- Moving handle of a ratcheting pipe cutter. It drives one pawl and, pulled wide, frees two.
- Datum: pivot axis, handle closed; y toward the hook, x toward the fixed grip. It opens clockwise.
- Hand: 300 N toward +x at (20.5, −99.5).
- Pivot pin: 5.88 mm, 2.2 kN. Body faces beside the handle are 24.6 mm apart; a 17 mm sleeve sits between the ears.
- Pawl pin: 5.88 mm at (2, −13), 2.5 kN. The drive pawl's tails reach 9 mm behind it and must stop after 40° of swing against the handle.
- Holding pawl: tails at (−10, 3.5), to be met at 29° open and pushed on to 40°.
- Body stops: faces at about 38° and −28° round the pivot, out to radius 35. Travel: 2° past closed to 40° open.
- Latch: turns 23.5° on a 3 mm dowel at (33.8, −149.7).
- Outdoors. 40,000 a year.

The pawls need a hollow handle with walls on both sides of them, so it is a channel, open toward the fixed grip. I die cast it in A380: one slide forms the channel, which widens 1.3° a side toward the opening so that the slide draws out.

The walls are about 3.1 mm thick at the pins. The pawl pin's thrust gives 2,480 / (2 × 5.88 × 3.05) = 69 MPa of bearing pressure. The pivot eye is the critical place: I estimate up to 146 MPa against a yield of 160, still to be tested.

The back wall stops just below the pivot, and its top edge meets the holding pawl's tails at 29°. A ledge inside it catches the drive pawl's tails. Horns on the ears meet the body's stops at both ends of travel.

The 6 mm pin holes are drilled and reamed through both walls at once, so they line up. The dowel's hole is 2.98 mm, for a press fit. Blue powder coat protects the outside.

The part in CadQuery (millimetres):

```python
"""Handle. The origin is on the cutter's blade bolt, 58 mm toward the fixed grip and 22.5 mm toward the hook from the pivot axis; z = 0 is the middle plane."""

from math import atan2, cos, radians, sin, tan
import cadquery as cq


def polar(r, angle, about=(0, 0)):
    return about[0] + r * cos(radians(angle)), about[1] + r * sin(radians(angle))


PIVOT = (-58, -22.5)
PAWL_PIN = (-56, -35.5)
LATCH_PIN = (-24.2, -172.2)
DRAFT = 1.5
ROOT_ROUND = 0.8
STEP, STEP_SLOPE = 1, 55  # raised grip pads
SHELL_HALF, SHELL_ROUND, EDGE_ROUND = 15.5, 4, 1  # thickness
HANDLE_HALF, HANDLE_ROUND = 12, 3.6  # thickness
HANDLE_BACK = [(-68.2, -24.5, 0), (-68.2, -45.5, 13), (-33.8, -76.5, 42), (-38.2, -131, 350), (-36.6, -167, 30), (-33.5, -178, 5), (-21, -178, 0)]
HORN = [(*polar(r, angle, PIVOT), 1.5) for r, angle in ((22.5, 12), (33, 12), (33, 36), (11, 36))]
HANDLE = HANDLE_BACK + [(-18.2, -49.6, 3), (-36, -44, 3), (-38, -36, 3), *HORN, (-64.5, -16, 6), (-64.5, -24.5, 0)]
HANDLE_BACKS, HANDLE_FRONTS = [(-68, -30)], [(-19, -100)]
HANDLE_PAD = [(-14, -88), (-42, -110), (-42, -185), (-14, -185)]
LEDGE = (-62.2, -39.2)  # its corner; tips the drive pawl out after the holding pawl
TAIL_WALL = [(-31.6, -175.9, 3), (10, -176.9)]  # stops the latch both ways
CHANNEL = [(-72, 0, 0), (-72, -24.1, 0), (-65.5, -24.5, 0), (-65.5, LEDGE[1] + 0.2, 0), (*LEDGE, 0), (LEDGE[0], -47.3, 4),
           (-31.3, -75.5, 44), (-35.6, -131, 350), (-34, -166.5, 25), *TAIL_WALL, (10, 3, 0)]
CHANNEL_HALF, SLIDE_DRAFT = 8.9, 1.3  # at the pivot
PIN_HOLE, LATCH_PIN_D, LATCH_FIT = 6, 3, 0.02
LATCH_HOLE = LATCH_PIN_D - LATCH_FIT


def outline(corners, z=0, inset=0):
    """A closed wire from its corners (counterclockwise), each with a radius or none, moved inward by inset."""
    points = [cq.Vector(*c[:2]) for c in corners]
    wire = cq.Workplane("XY", origin=(0, 0, z))
    for i, corner in enumerate(corners):
        point = points[i]
        u1 = (point - points[i - 1]).normalized()
        u2 = (points[(i + 1) % len(points)] - point).normalized()
        normals = cq.Vector(-u1.y - u2.y, u1.x + u2.x)
        point = point + normals * (inset / (1 + u1.dot(u2)))
        turn = atan2(u1.cross(u2).z, u1.dot(u2))
        radius = (*corner, 0)[2]
        if radius:
            radius += -inset if turn > 0 else inset
        half = abs(turn) / 2
        start = point - u1 * (radius * tan(half))
        wire = wire.lineTo(start.x, start.y) if i else wire.moveTo(start.x, start.y)
        if radius:
            middle = point + (u2 - u1).normalized() * (radius / cos(half) - radius)
            end = point + u2 * (radius * tan(half))
            wire = wire.threePointArc((middle.x, middle.y), (end.x, end.y))
    return wire.close()


def rise(corners, z0, z1, taper, neutral):
    """A drafted prism from z0 up to z1 that has its given outline at the neutral height."""
    wires = [outline(corners, z, (z - neutral) * tan(radians(taper))).val() for z in (z0, z1)]
    return cq.Workplane(obj=cq.Solid.makeLoft(wires, True))


def slab(corners, height, back_round, backs, fronts):
    """One side of a casting: drafted, well rounded along its backs and eased along its fronts. A point picks each run of edges."""
    body = rise(corners, 0, height, DRAFT, 0)
    for points, radius in ((backs, back_round), (fronts, EDGE_ROUND)):
        picks = [cq.Vertex.makeVertex(*p, height) for p in points]
        edges = [min(body.edges().vals(), key=lambda e: e.distance(pick)) for pick in picks]
        body = body.newObject(edges).fillet(radius)
    return body


def field(body, corners, face):
    """The part of a thicker body that stands on a face as a raised field with sloping sides."""
    reach = SHELL_ROUND + STEP
    return rise(corners, face - reach, face + reach, STEP_SLOPE, face).intersect(body)


def handle_blank():
    """The outside of the handle."""
    low, high = (slab(HANDLE, h, HANDLE_ROUND, HANDLE_BACKS, HANDLE_FRONTS) for h in (HANDLE_HALF, HANDLE_HALF + STEP))
    return low.union(field(high, HANDLE_PAD, HANDLE_HALF)).mirror("XY", union=True)


def channel():
    """The room in the handle, which widens toward its open side."""
    slope = tan(radians(SLIDE_DRAFT))
    roof = cq.Plane(origin=(*PIVOT, CHANNEL_HALF), xDir=(1, 0, slope), normal=(-slope, 0, 1))
    return (
        outline(CHANNEL)
        .extrude(HANDLE_HALF)
        .cut(cq.Workplane(roof).rect(500, 500).extrude(20))
        .faces(">Z")
        .edges()
        .filter(lambda e: e.Center().y < LEDGE[1] - 1 and e.Center().x < 0)
        .fillet(ROOT_ROUND)
        .mirror("XY", union=True)
    )


result = (
    handle_blank()
    .cut(channel())
    .copyWorkplane(cq.Workplane("XY", origin=(0, 0, SHELL_HALF)))
    .pushPoints([PIVOT, PAWL_PIN])
    .hole(PIN_HOLE)
    .pushPoints([LATCH_PIN])
    .hole(LATCH_HOLE)
)
```
